This part closes the rear of a twin-screw compressor, feeds it air and holds both rear bearings. Datum: male axis on the housing's rear face; x rearward, y toward the female axis (y 68), z toward the engine, mm.

- Barrels: radii 50 and 42.5. Flutes are full, and must be shut off, from 110° on the male round to 40° on the female, angles from +y toward +z.
- Bearings 15 x 32 x 9, x 1 to 10; they slide on a spring and shim, 2.1 together. O-ring 32 x 1.5 round each.
- Housing: M8 at (y, z) (-35, -50), (111, -50), (105, 47), (-35, 50); 6 mm dowels (-21, 53), (108, -31).
- Throttle: x 90, centre (34, 0), bore 72, M6 at ±38, ±32.
- Bypass flap: z -56, centre x 49, y 34, bore 45, M6 at ±25 each way.
- Cooler foot: bears on y 51 from -y, at x 77, z 65, M8 along y.
- Cable clip: M5 at (82, 8, 41.5).

-30 to 120 °C; 4,000 a year.

Air has to reach both rotors' ends from one round throttle, with two bearings in the way. A cored A356 casting does this in one piece: a funnel with walls of about 5 mm, thickening to 11 at its sides near the throttle, runs from the 72 mm bore to a window as wide as the barrels. The window flares by 20° toward the rotors, and a solid sector between the 110° and 40° edges shuts the full flutes.

Each bearing sits in a 42 mm boss standing in the air stream. Its seat is 32.01 mm wide, so the ring can slide, and 12.1 deep for bearing, washer and shim. A groove holds the O-ring, and a 3 mm hole vents the seat's floor.

The bypass screws go into bosses 17 mm high, which keep their drilled holes blind. A 14 mm thick post takes the cooler's foot. Bearing seats and dowel holes are bored within 0.0125 mm of place, a position zone of 0.025, since they set the rotors' gap to the barrels.

The part in FreeCAD (millimetres):

```python
"""Inlet. The brief's datum lies at x 245, y -41, z 59 here; the axes run the same way."""

import math
import FreeCAD as App
import Part
from FreeCAD import Vector

DRAFT = 1
PITCH = {5: 0.8, 6: 1, 8: 1.25, 12: 1.5, 14: 1.5, 18: 1.5}
TAP_DRILL = {5: 4.2, 6: 5, 8: 6.8, 12: 10.5, 14: 12.5, 18: 16.5}
CLEAR = {5: 5.5, 6: 6.6, 8: 9}  # ISO 273
M5_BLIND, M6_BLIND = (5, 9), (6, 11)  # thread, depth
DOWEL_SLIP = 6.02
DOWEL_DEPTH = 9
X, Y, Z = Vector(1, 0, 0), Vector(0, 1, 0), Vector(0, 0, 1)


def polar(r, angle, centre=(0, 0)):
    return centre[0] + r * math.cos(math.radians(angle)), centre[1] + r * math.sin(math.radians(angle))


CENTRES = 68
MALE = (-41, 59)
FEMALE = polar(CENTRES, 0, MALE)
ROTOR_AXES, ROTOR_Z = (MALE, FEMALE), MALE[1]
REAR_X = 245
INLET_X = 335
MALE_R = 50
FEMALE_R = 42.5
TAIL_SEAT_X = REAR_X + 1
TAIL_BEARING = (15, 32, 9)
SHIM_T = 0.5  # DIN 988; it lies behind the bearing's spring
WAVE_H = 1.6
O_RING_GROOVE = (34.4, 2)
TAIL_VENT = 3
SHAFT_END_X, O_RING_X = TAIL_SEAT_X + TAIL_BEARING[2], TAIL_SEAT_X + TAIL_BEARING[2] / 2
TAIL_SEAT, TAIL_BOSS_L = (TAIL_BEARING[1] + 0.01, SHAFT_END_X + WAVE_H + SHIM_T - REAR_X), 17
BOSS_R = 9
LONG_SCREWS = [(-76, 9), (8, 9), (70, 9)]
HOUSING_DOWELS = [(-62, 112), (67, 28)]
CLIP_SEAT_D = 18
INLET_SCREWS = [LONG_SCREWS[0], LONG_SCREWS[2], (64, 106), (-76, 109)]
HOUSING_OUTLINE = [
    (*MALE, 57.5),
    (*LONG_SCREWS[0], BOSS_R),
    (*LONG_SCREWS[2], BOSS_R),
    (69, ROTOR_Z, 14),
    (*INLET_SCREWS[2], 11),
    (*INLET_SCREWS[3], 11),
]
INLET_FLANGE_W, INLET_SEAT_X, INLET_SEAT_D, THROTTLE, THROTTLE_D = 12, REAR_X + 11, 15, (-7, 59), 72
WINDOW_ENDS, WINDOW_FLARE = (110, 40), 20  # the inlet's window is as wide as the barrels, and leaves the male's and the female's flutes at these angles, when they are full
THROTTLE_SCREWS = [(THROTTLE[0] + y, THROTTLE[1] + z) for y in (-38, 38) for z in (-32, 32)]
BYPASS, BYPASS_D, BYPASS_FACE = (294, THROTTLE[0], 3), 45, 80  # the engine's flap bolts on here, and leads the air past the rotors to the plenums
BYPASS_SCREWS = [(BYPASS[0] + x, BYPASS[1] + y, BYPASS[2]) for x in (-25, 25) for y in (-25, 25)]
BYPASS_BOSS = (6, 17)  # radius and height; it keeps each of these holes blind
STAY = (322, 10, 124)
STAY_T = 14
STAY_SEAT_D = 24
CONDUIT_SEAT = (327, -33, 100.5)


def across(x, points):
    """The points (y, z) at x."""
    return [(x, y, z) for y, z in points]


def belt(at, circles, grow=0):
    """The outline of a belt that runs anticlockwise round circles (u, v, r); at(u, v) gives the point in space."""
    following = circles[1:] + circles[:1]
    outs = []
    for (ua, va, ra), (ub, vb, rb) in zip(circles, following):
        outs.append(math.degrees(math.atan2(vb - va, ub - ua) - math.acos((ra - rb) / math.hypot(ub - ua, vb - va))))
    edges = []
    for a, b, out, turn in zip(circles, following, outs, outs[1:] + outs[:1]):
        r = b[2] + grow
        p = at(*polar(a[2] + grow, out, a))
        q = at(*polar(r, out, b))
        middle = at(*polar(r, out + ((turn - out) % 360) / 2, b))
        s = at(*polar(r, turn, b))
        edges += [Part.LineSegment(p, q).toShape(), Part.Arc(q, middle, s).toShape()]
    return Part.Wire(edges)


def oblong(us, vs, r):
    """The four circles of a belt with square sides."""
    return [(us[0], vs[0], r), (us[1], vs[0], r), (us[1], vs[1], r), (us[0], vs[1], r)]


def lofted(*sections):
    """A ruled loft through belts (circles, x, grow)."""
    wires = [belt(lambda y, z: Vector(x, y, z), circles, grow) for circles, x, grow in sections]
    return Part.makeLoft(wires, True, True)


def drafted(circles, x0, x1):
    """A belt outline drawn along x from x0 and shrinking by the draft toward x1."""
    less = (x1 - x0) * math.tan(math.radians(DRAFT))
    return lofted((circles, x0, 0), (circles, x1, -less))


def tapered(r, length, taper, centre):
    """A round that runs along x from REAR_X and narrows by the taper."""
    return Part.makeCone(r, r - length * math.tan(math.radians(taper)), length, Vector(REAR_X, *centre), X)


def hole(points, way, *steps):
    """The room of stepped holes (d, depth); a negative depth runs against the way."""
    return [
        Part.makeCylinder(d / 2, abs(depth), Vector(*p), way if depth > 0 else -way)
        for d, depth in steps
        for p in points
    ]


def tapped(points, way, d, depth):
    """Threads, and their tap drills two pitches deeper."""
    return hole(points, way, (d, depth), (TAP_DRILL[d], depth + 2 * PITCH[d]))


face_x = REAR_X + INLET_FLANGE_W
start = [
    (MALE[0] - 7, ROTOR_Z + 7, 43),
    (MALE[0] - 7, ROTOR_Z - 7, 43),
    (FEMALE[0] + 5, ROTOR_Z - 6, 39),
    (FEMALE[0] + 5, ROTOR_Z + 6, 39),
]
end = [(*THROTTLE_SCREWS[k], 10) for k in (1, 0, 2, 3)]
bypass_block = oblong((BYPASS_SCREWS[0][1], BYPASS_SCREWS[-1][1]), (BYPASS[2] + 4.5, 22), 7)

# the post on the inlet
stay_outline = belt(
    lambda x, z: Vector(x, STAY[1] - 1, z),
    [(STAY[0], STAY[2], 10), (STAY[0], 98, 11.5)],
)
stay_lug = Part.Face(stay_outline).extrude(Y * (STAY_T + 1))

casting = drafted(HOUSING_OUTLINE, REAR_X, face_x)
casting = casting.fuse(lofted((start, face_x, 0), (end, INLET_X, 0)))
casting = casting.fuse(drafted(bypass_block, face_x, BYPASS_SCREWS[-1][0] + 7))
casting = casting.fuse(stay_lug)

# the window: the flutes fill until they pass its upper edges
corners = [MALE, FEMALE, polar(2 * FEMALE_R, WINDOW_ENDS[1], FEMALE), polar(2 * MALE_R, WINDOW_ENDS[0], MALE), MALE]
above = Part.Face(Part.makePolygon([Vector(*p) for p in across(REAR_X, corners)])).extrude(X * INLET_FLANGE_W)
between = Part.makeBox(INLET_FLANGE_W, CENTRES - 10, 30, Vector(REAR_X, -(CENTRES - 10) / 2, ROTOR_Z - 15))
window = tapered(MALE_R, INLET_FLANGE_W, WINDOW_FLARE, MALE)
window = window.fuse(tapered(FEMALE_R, INLET_FLANGE_W, WINDOW_FLARE, FEMALE))
window = window.cut(above).cut(between)

duct = Part.makeCylinder(BYPASS_D / 2, 30, Vector(BYPASS[0], BYPASS[1], 0))
duct = duct.fuse(lofted((start, face_x - 2, -5), (end, INLET_X - 16, -4.5)))
duct = duct.fuse(hole(across(INLET_X, [THROTTLE]), X, (THROTTLE_D, -17)))
duct = duct.fuse(window)
duct = duct.cut([tapered(21, TAIL_BOSS_L, DRAFT, axis) for axis in ROTOR_AXES])
duct = duct.cut([Part.makeCylinder(*BYPASS_BOSS, Vector(*p)) for p in BYPASS_SCREWS])

inlet = casting.cut(duct)
inlet = inlet.cut(hole(across(REAR_X, ROTOR_AXES), X, TAIL_SEAT, (TAIL_VENT, TAIL_BOSS_L + 1)))
inlet = inlet.cut(hole(across(O_RING_X - O_RING_GROOVE[1] / 2, ROTOR_AXES), X, O_RING_GROOVE))
inlet = inlet.cut(
    Part.makeBox(
        BYPASS_FACE,
        2 * BYPASS_FACE,
        5,
        Vector(BYPASS[0] - BYPASS_FACE / 2 + 6, BYPASS[1] - BYPASS_FACE, BYPASS[2] - 5),
    )
)
inlet = inlet.cut(tapped(BYPASS_SCREWS, Z, *M6_BLIND))
inlet = inlet.cut(hole([STAY], -Y, (STAY_SEAT_D, 2), (8, -STAY_T)))
inlet = inlet.cut(hole(across(INLET_SEAT_X, INLET_SCREWS), X, (INLET_SEAT_D, 9), (CLEAR[8], -INLET_FLANGE_W)))
inlet = inlet.cut(hole(across(REAR_X, HOUSING_DOWELS), X, (DOWEL_SLIP, DOWEL_DEPTH)))
inlet = inlet.cut(tapped(across(INLET_X, THROTTLE_SCREWS), -X, *M6_BLIND))
inlet = inlet.cut(hole([CONDUIT_SEAT], Z, (CLIP_SEAT_D, 5)))
inlet = inlet.cut(tapped([CONDUIT_SEAT], -Z, *M5_BLIND))

result = inlet.removeSplitter()
Part.show(result)
```
